At its free end, a seam welder's inner arm is held up by a latch that swings open for loading. The latch hangs on this part, which is its hinge.

- A fixed block, 72 mm wide, has a 16 mm bore right through. An M8 thread leads from above on to the middle of that bore.
- Two latch plates, each 12 mm thick with a 16 mm reamed eye, stand either side of the block, 72.4 mm apart inside.
- Load: 18 kN downward, shared by both plates, at every weld. The latch swings 110 degrees by hand, unloaded.
- On one plate a plunger with a 13 mm hexagon stands 24 mm from the hinge axis. Nothing on the hinge may touch it.
- The latch must come off for repair with hand tools.
- Indoors, dusty. 40 a year.

Eighteen kilonewtons in double shear is 9,000 N over 200 mm², or 45 MPa, so the 16 mm bores give enough section. Bearing in each 12 mm plate is 47 MPa.

The pin is turned from C45, then hardened and ground to 15.95 mm. The 0.05 mm of play lets the plates swing. The hard surface resists their wear and the point of an M8 set screw, which keeps the pin still in the block.

It is 107 mm long and plain, with the same end on both sides, so it goes in from either. A 12 mm groove near each end takes a standard retaining washer, 0.3 mm outside the plate. That washer is 23 mm across, which leaves about 5 mm to the plunger's hexagon. The 1 mm chamfers lead the pin through the eyes. Undoing one washer and the set screw frees it.

The part in FreeCAD (millimetres):

```python
"""Latch pin."""

import FreeCAD as App
import Part
from FreeCAD import Vector

LATCH_PIN = 16
LATCH_BLOCK = (70, 72, 80)
CHEEK_T = 12
CHEEK_GAP = LATCH_BLOCK[1] + 0.4
LATCH_PLAY, CLIP_Y = 0.05, CHEEK_GAP / 2 + CHEEK_T + 0.3
CLIP, CLIP_GROOVE = (12, 23, 1.3), 1.35  # DIN 6799 12


def turned(profile):
    """A profile in (radius, z), revolved about Z."""
    points = [Vector(u, 0, v) for u, v in profile]
    face = Part.Face(Part.makePolygon([*points, points[0]]))
    return face.revolve(Vector(0, 0, 0), Vector(0, 0, 1), 360)


r, groove, end = (LATCH_PIN - LATCH_PLAY) / 2, CLIP[0] / 2, CLIP_Y + 5
half = [(r, CLIP_Y), (groove, CLIP_Y), (groove, CLIP_Y + CLIP_GROOVE), (r, CLIP_Y + CLIP_GROOVE), (r, end - 1), (r - 1, end), (0, end)]

result = turned([*half, *((u, -v) for u, v in reversed(half))])
Part.show(result)
```
